Please specify the light source for a tester's visual fault locator: steady red light, bright enough to show through a fibre's jacket at a break, delivered into single-mode fibre. We can glue and solder it, but not align it.

It mounts from behind in an earthed brass barrel. With Z along the barrel's axis, outward, the barrel's rear end is at Z -6. Its bore is 4.75 mm up to Z -2.4, then 3.3 mm, where a floating split sleeve of 2.5 mm bore starts at Z -2.2. The user's ferrule comes from the other end, and the two fibre faces must meet at Z 3.5.

The main board's edge is at Z -14.5, and wires run to it. The board regulates the light by measuring it, and the laser's supply must not touch earth.

Getting light into a single-mode core takes alignment to about a micrometre, which rules out a bare laser diode and lens of our own. This is a bought coaxial module: a 650 nm laser with 10 mW in the fibre, aligned by its maker to a fibre stub in a 2.5 mm ferrule. The split sleeve then lines the user's ferrule up with the stub, as in any fibre connector.

The stub ends at Z 3.5 with a chamfered tip and fills the rear half of the sleeve. Behind it a 4.7 mm neck is glued into the 4.75 mm bore. The neck stops 0.05 mm short of the bore's step, so the 6.5 mm case seats on the barrel's rear end and sets the depth.

The case is 5.5 mm long, of stainless steel and isolated from the leads, since the barrel is earthed. There are three leads, because a monitor diode reports the light level. They end 0.5 mm short of the board's edge.

CAD program (FreeCAD, mm):

```python
"""Red laser. Laser, lens and fibre stub, aligned under power and welded by their maker."""

import FreeCAD as App
import Part
from FreeCAD import Vector

STUD_L = 6
FERRULE_D = 2.5
SLEEVE_L = 11.4
SLEEVE_PLAY = 0.2
CAN_D = 4.7
LEAD_D = 0.45
LEAD_PITCH = 2
STUB_Z, LASER_BODY, LASER_LEADS = 3.5, (6.5, 5.5), 2.5  # the locator's plug meets the laser's fibre stub in a split sleeve
LASER_SLEEVE = STUB_Z - SLEEVE_L / 2


def cylinder(d, z0, z1, x=0):
    """A cylinder along Z, from z0 up to z1."""
    return Part.makeCylinder(d / 2, z1 - z0, Vector(x, 0, z0))


(d, length), face = LASER_BODY, LASER_SLEEVE - SLEEVE_PLAY
body = cylinder(d, -STUD_L - length, -STUD_L)
can = cylinder(CAN_D, -STUD_L, face - 0.05)
stub = cylinder(FERRULE_D, face - 0.05, STUB_Z - 0.5)
tip = Part.makeCone(FERRULE_D / 2, (FERRULE_D - 0.6) / 2, 0.5, Vector(0, 0, STUB_Z - 0.5))
leads = [
    cylinder(LEAD_D, -STUD_L - length - LASER_LEADS, -STUD_L - length, x)
    for x in (-LEAD_PITCH, 0, LEAD_PITCH)
]

result = body.multiFuse([can, stub, tip] + leads).removeSplitter()
Part.show(result)
```
